A door of a pass box is held shut by an electromagnet, which pulls on an armature on the leaf's inner side; a handle sits opposite on the outside. This part ties the two together inside the hollow leaf. Positions are from the handle's axis.

- The leaf's two skins are 1.2 mm stainless 304, with 22.6 mm between them. Against the inner skin lies a 1.2 mm lip, from 7 mm outward.
- Handle: two M5 screws from outside, 27 mm above and below.
- Armature: one M5 screw on the axis, from inside. It rocks on a rubber washer, 10 mm across and 4 mm high as fitted, and stands 1 mm off the inner skin.
- Two 4 mm dowel pins, 15 mm above and below, keep the armature from turning.
- The magnet holds up to 800 N. People may pull the locked handle with 500 N.
- Room: 45 mm toward the window, 20 mm toward the edge, 80 mm up and down.
- 1200 are needed a year.

A pull on the handle should reach the armature without passing through 1.2 mm sheet. A solid block, 24 x 70 x 22.6 mm, fills the space between the skins, is welded to them and takes both sets of screws. It is 304 like the skins.

From outside it has two M5 threads 12 mm deep for the handle. From inside a third thread takes the armature's screw. At the magnet's 800 N that screw carries 800/14.2 = 56 MPa.

The rubber washer needs 4 mm. The gap gives 1 and the skin 1.2, so I sink an 11.5 mm recess 1.8 mm into the block. That leaves 10.2 mm of thread below it. The dowel holes are 3.98 mm, so the 4 mm pins press in.

A rebate 1.5 mm deep, starting 6.5 mm from the axis, clears the lip by 0.3 mm in depth and 0.5 mm sideways. Without it the block could not touch the inner skin.

It is milled from square bar, first the handle's side, then the armature's.

The model, in CadQuery:

```python
"""Latch block. Joins both skins behind the handle and the armature; the rebate clears the pan's lip."""

import cadquery as cq

T = 1.2  # cabinet sheet, bent at an inside radius of one thickness
DOOR_W = 524
DOOR_T = 25
DOOR_LIP = 16
BLOCK_R = 1.5
DOWEL_GRIP = 0.02  # dowel holes take the undersize reamer
LOCK_X = 239
ARMATURE_GAP = 1
PAD_FITTED = 4
PAD_RECESS = 11.5
PAD_SUNK = PAD_FITTED - ARMATURE_GAP - T
GUIDE_PIN_D = 4
GUIDE_PIN_Y = 15
HANDLE_SCREW = 27
LATCH_SCREW_D = 5
LATCH_BLOCK, LATCH_REBATE, LATCH_THREAD = (24, 70, DOOR_T - 2 * T), 1.5, 12
LATCH_STEP = DOOR_W / 2 - DOOR_LIP - LOCK_X - 0.5
PITCH = {3: 0.5, 4: 0.7, 5: 0.8, 6: 1, 8: 1.25}
BOTH = (-1, 1)
HANDLE_HOLES, GUIDE_PINS = ([(0, j * y) for j in BOTH] for y in (HANDLE_SCREW, GUIDE_PIN_Y))

wide, long, thick = LATCH_BLOCK
core = LATCH_SCREW_D - PITCH[LATCH_SCREW_D]

rebate = cq.Workplane("XY", origin=(LATCH_STEP, 0, -thick)).box(
    wide, long, LATCH_REBATE, centered=(False, True, False)
)
underside = cq.Workplane("XY", origin=(0, 0, -thick))

result = (
    cq.Workplane("XY")
    .rect(wide, long)
    .extrude(-thick)
    .edges("|Z")
    .fillet(BLOCK_R)
    .cut(rebate)
    .pushPoints([(0, 0)])
    .hole(core)
    .pushPoints(HANDLE_HOLES)
    .cboreHole(core, LATCH_SCREW_D, LATCH_THREAD)
    .pushPoints(GUIDE_PINS)
    .hole(GUIDE_PIN_D - DOWEL_GRIP)
    .copyWorkplane(underside)
    .circle(LATCH_SCREW_D / 2)
    .cutBlind(LATCH_THREAD)
    .copyWorkplane(underside)
    .circle(PAD_RECESS / 2)
    .cutBlind(PAD_SUNK)
)
```
